A spigot is pulled against a vessel's threaded outlet by hand, while the spigot itself stays upright. Distances run from the outlet's end face towards the spigot.

- Outlet: male thread 28.6 × 2.12 mm, full from 2 mm behind the face. A root fillet begins 15 mm behind it.
- Spigot inlet: rings and a collar of 22.9 mm diameter pass through the nut. The farthest ring ends at 26 mm, and the spigot's barrel begins beyond 35 mm.
- A springy split ring, 26.2 mm outside and 3 mm thick, lies from 5 to 8 mm. The nut pulls on its far side and is kept captive by it. Its edge tapers to 23.2 mm over the 2 mm nearest the outlet, and the ring can be closed to 23.2 mm to pass.
- Torque is up to 2 N m, which pulls about 350 N.
- Rinse water must not stay inside. Steam at 121 °C, with the spigot off the vessel.
- 20,000 a year.

The nut has to turn freely on the inlet, so its bore is 23.2 mm, 0.3 mm over the rings. A solid shoulder 18 mm from the front bears on the split ring over a width of 1.5 mm. With 350 N on about 90 mm² that is 3.9 MPa, which suits polypropylene.

The bore has a lead-in at the front. As the nut is pushed on, it closes the ring, which springs out behind the shoulder and makes the nut captive.

The thread reaches 10 mm over the outlet, about 8 mm of it on full thread, or nearly four turns. The 34.5 mm sleeve leaves 2.7 mm of wall or more round it. In front, a hexagon 28.6 mm across flats gives the fingers a hold. Two slits drain the bore and end 9 mm short of the shoulder, so the loaded ring stays whole.

It is injection moulded. The unscrewing core meets the cavity at the shoulder, and the flats are drafted.

CAD program (CadQuery, mm):

```python
"""Coupling nut.

Z runs from its front face, which lies 26 mm from the outlet's end face, back towards the vessel.
BOSS_END, SPIGOT_Y and NUT_Y are places along the vessel's own Y axis; SEAL_Y and SPLIT_Y count from SPIGOT_Y.
"""

from math import cos, pi, radians, sin, tan
import cadquery as cq

DRAFT = 1  # degrees
PLAY = 0.3  # between mouldings that turn in each other
BOSS_THREAD = 28.6
BOSS_END = -100
SPIGOT_Y = -152
COLLAR_D = 22.9
COLLAR_T = 3
SEAL_T = 2.5
SEAL_SQUEEZE = 0.5
SEAL_Y = BOSS_END - SPIGOT_Y - SEAL_T + SEAL_SQUEEZE
NUT_Y, NUT_L, NUT_D, HEX_AF, HEX_L = -126, 37, 34.5, 28.6, 15
SLIT_W = 1.5
SLIT_L = 9
NUT_BORE, NUT_LEAD = COLLAR_D + PLAY, 1
SPLIT_D = 26.2
SPLIT_T = 3
SPLIT_Y = SEAL_Y - COLLAR_T - SPLIT_T
NUT_SHOULDER = SPIGOT_Y + SPLIT_Y - NUT_Y
NUT_THREAD_Z = NUT_SHOULDER + SPLIT_T + 2


def lean(length, angle=DRAFT):
    return length * tan(radians(angle))


def turned(*points):
    """A solid of revolution about Z, from (radius, z) points."""
    return cq.Workplane("XZ").polyline(points).close().revolve(360, (0, 0, 0), (0, 1, 0))


def make_nut_room():
    """Behind the shoulder: room for the split ring, then the thread."""
    ring = (SPLIT_D / 2, NUT_SHOULDER), (SPLIT_D / 2 + lean(SPLIT_T), NUT_SHOULDER + SPLIT_T)
    threaded = (BOSS_THREAD / 2, NUT_THREAD_Z), (BOSS_THREAD / 2, NUT_L - NUT_LEAD), (BOSS_THREAD / 2 + 0.6, NUT_L)
    room = turned((0, NUT_SHOULDER), *ring, *threaded, (0, NUT_L))
    return room.edges(cq.selectors.NearestToPointSelector((0, 0, NUT_THREAD_Z))).fillet(1)


nut = turned(
    (0, HEX_L), (NUT_D / 2 - lean(NUT_L - HEX_L), HEX_L), (NUT_D / 2, NUT_L), (0, NUT_L)
).edges("<Z").fillet(0.6)

hex_r = HEX_AF / 2 / cos(pi / 6)
corners = [(hex_r * cos(i * pi / 3), hex_r * sin(i * pi / 3)) for i in range(6)]
hexagon = cq.Sketch().polygon(corners + corners[:1]).vertices().fillet(2)
nut = nut.union(
    cq.Workplane("XY", origin=(0, 0, HEX_L)).placeSketch(hexagon).extrude(-HEX_L, taper=DRAFT)
)

# the bore's lead-in closes the split ring, which springs out again behind the shoulder
mouth_r = NUT_BORE / 2 + lean(NUT_SHOULDER, DRAFT / 2)
nut = nut.cut(
    turned((0, 0), (mouth_r + 0.4, 0), (mouth_r, 0.7), (NUT_BORE / 2, NUT_SHOULDER), (0, NUT_SHOULDER))
)
nut = nut.cut(make_nut_room())

# two slits drain it
slit_top = SLIT_W / 2 - lean(SLIT_L)
slit = (
    cq.Workplane("YZ")
    .polyline([(-SLIT_W / 2, 0), (SLIT_W / 2, 0), (slit_top, SLIT_L), (-slit_top, SLIT_L)])
    .close()
    .extrude(NUT_D / 2, both=True)
    .edges("|X")
    .edges(">Z")
    .fillet(0.55)
)
result = nut.cut(slit)
```
